- Body of a linear actuator: houses screw, 20 mm rod, sliding nut and two limit switches, and stops the nut from turning. It carries no thrust.
- Datum: screw axis; +x points away from the motor.
- Length between gearbox and front cap: 351.3 mm.
- Outside room: a 38 mm motor centred at x = -35; the gearbox ends at x = 20.
- Nut: radius 13.3 mm, with a horn up to x = 11.8 whose back is at y = 8.5, and a cam up to x = 15.8 that runs from y = -6.2 to 0.2 mm from the bore's flank; 2.6 N m both ways.
- Switches on a 1.1 mm carrier: x = 10.9 to 18.4, carrier edges at y = ±8.4, floating 0.5 mm each way. It must not fall toward the rod; at +y it has a wall up to x = 12.5.
- Fixings on the +x side: M4 screw 4.8 mm from the gearbox end, countersunk 3 mm screw for plastics 5 mm from the other.
- Seat at the gearbox end: a boss of radius 13.25 mm enters the bore, and the inner lips stand on two lands, which set the squeeze of a gasket under the wall. Two M3 clamp screws bear on the round side, 3.8 mm from the end.
- Splashes, low mass; 50,000 a year.

The contents are round on one side and flat on the other, and the motor's surface is only 16 mm from the axis. A round tube about that axis, wide enough for the switches, would hit it; one set off toward +x would stand out 2.5 mm past the gearbox. So the section is an R15 arc that runs by two straight flanks to a flat, 20 mm from the axis.

Extruded 6063 gives this section along the whole length, with its inner lips, for one die. The 1.5 mm wall weighs about 150 g; steel would be nearly three times that.

One lip, 1.1 mm thick, keeps the carrier's plain edge against the flat. The other, 2 mm thick, holds the carrier's wall and stops the nut's horn. The horn pushes it end-on toward the tube's wall, so it isn't bent. When the torque reverses, the nut's cam, which runs 0.2 mm under the first lip, bears on the opposite flank.

The bore stays as extruded, -0.2 to +0.25 mm. The tube is sawn and drilled. The M4 hole is 4.5 mm, so the tube can be pressed home before the screw is tightened.

CAD program (FreeCAD, mm):

```python
"""Outer tube."""

import math
import FreeCAD as App
import Part
from FreeCAD import Vector

STROKE = 300
BOX_NOSE = 20
BASE_FACE = 22.5
TUBE_R, TUBE_FLAT_W = 15, 20
TUBE_WALL = 1.5
TUBE_SEAM = 1.2
TUBE_START = BASE_FACE + TUBE_SEAM
TUBE_END = STROKE + 75
FLANK = math.asin(TUBE_R / math.hypot(BOX_NOSE, TUBE_FLAT_W / 2)) - math.atan2(TUBE_FLAT_W / 2, BOX_NOSE)
BORE_R, BORE_FLAT = TUBE_R - TUBE_WALL, BOX_NOSE - TUBE_WALL
LIP_X, LIP_T, LIP_Y = 16, 1.1, -7  # a lip holds the switch strip's plain edge
KEY_X, KEY_T, KEY_Y = 10.3, 2, 8.7  # a second holds the strip's wall and keys the nut
TUBE_SCREW_Z = 28.5
TUBE_SCREW_HOLE = 4.5
CAP_SCREW_Z = TUBE_END - 5
CAP_SCREW_HOLE = 3.2
CAP_SCREW_HEAD = 5.5

TUBE_L = TUBE_END - TUBE_START


def tube_outline(r, flat):
    """The tube's family of sections: a radius, two tangent flanks and a flat."""
    x, y, corner = r * math.sin(FLANK), r * math.cos(FLANK), (r - flat * math.sin(FLANK)) / math.cos(FLANK)
    sides = Part.makePolygon([Vector(x, -y, 0), Vector(flat, -corner, 0), Vector(flat, corner, 0), Vector(x, y, 0)])
    arc = Part.Arc(Vector(x, y, 0), Vector(-r, 0, 0), Vector(x, -y, 0)).toShape()
    return Part.Face(Part.Wire(sides.Edges + [arc]))


def upright(shape):
    """The edges that run along the tube."""
    return [e for e in shape.Edges if abs(e.CenterOfMass.z - TUBE_L / 2) < 1e-4]


def corners(bore):
    """The edges at which the bore is not smooth: the ends of its flanks and the roots of the lips."""
    edges = []
    for e in upright(bore):
        p = e.CenterOfMass
        on_flank = abs(p.x * math.sin(FLANK) + abs(p.y) * math.cos(FLANK) - BORE_R) < 1e-4
        if on_flank and p.x > BORE_R / 2:
            edges.append(e)
    return edges


def lips():
    """The two lips in the tube's bore."""
    shapes = []
    for x, thickness, tip in ((LIP_X, LIP_T, LIP_Y), (KEY_X, KEY_T, KEY_Y)):
        low = min(tip, tip + math.copysign(6, tip))
        lip = Part.makeBox(thickness, 6, TUBE_L, Vector(x, low, 0))
        shapes.append(lip.makeFillet(0.4, upright(lip)))
    return shapes


tube = tube_outline(TUBE_R, BOX_NOSE).extrude(Vector(0, 0, TUBE_L))
tube = tube.makeFillet(0.8, [e for e in upright(tube) if abs(e.CenterOfMass.x - BOX_NOSE) < 1e-4])

bore = tube_outline(BORE_R, BORE_FLAT).extrude(Vector(0, 0, TUBE_L))
for lip in lips():
    bore = bore.cut(lip)
bore = bore.makeFillet(0.4, corners(bore))
tube = tube.cut(bore)

inward = Vector(-1, 0, 0)
tube_screw = Vector(BOX_NOSE, 0, TUBE_SCREW_Z - TUBE_START)
tube = tube.cut(Part.makeCylinder(TUBE_SCREW_HOLE / 2, 3, tube_screw, inward))

cap_screw = Vector(BOX_NOSE, 0, CAP_SCREW_Z - TUBE_START)
tube = tube.cut(Part.makeCylinder(CAP_SCREW_HOLE / 2, 3, cap_screw, inward))
tube = tube.cut(Part.makeCone(CAP_SCREW_HEAD / 2, 0, CAP_SCREW_HEAD / 2, cap_screw, inward))

result = tube
Part.show(result)
```
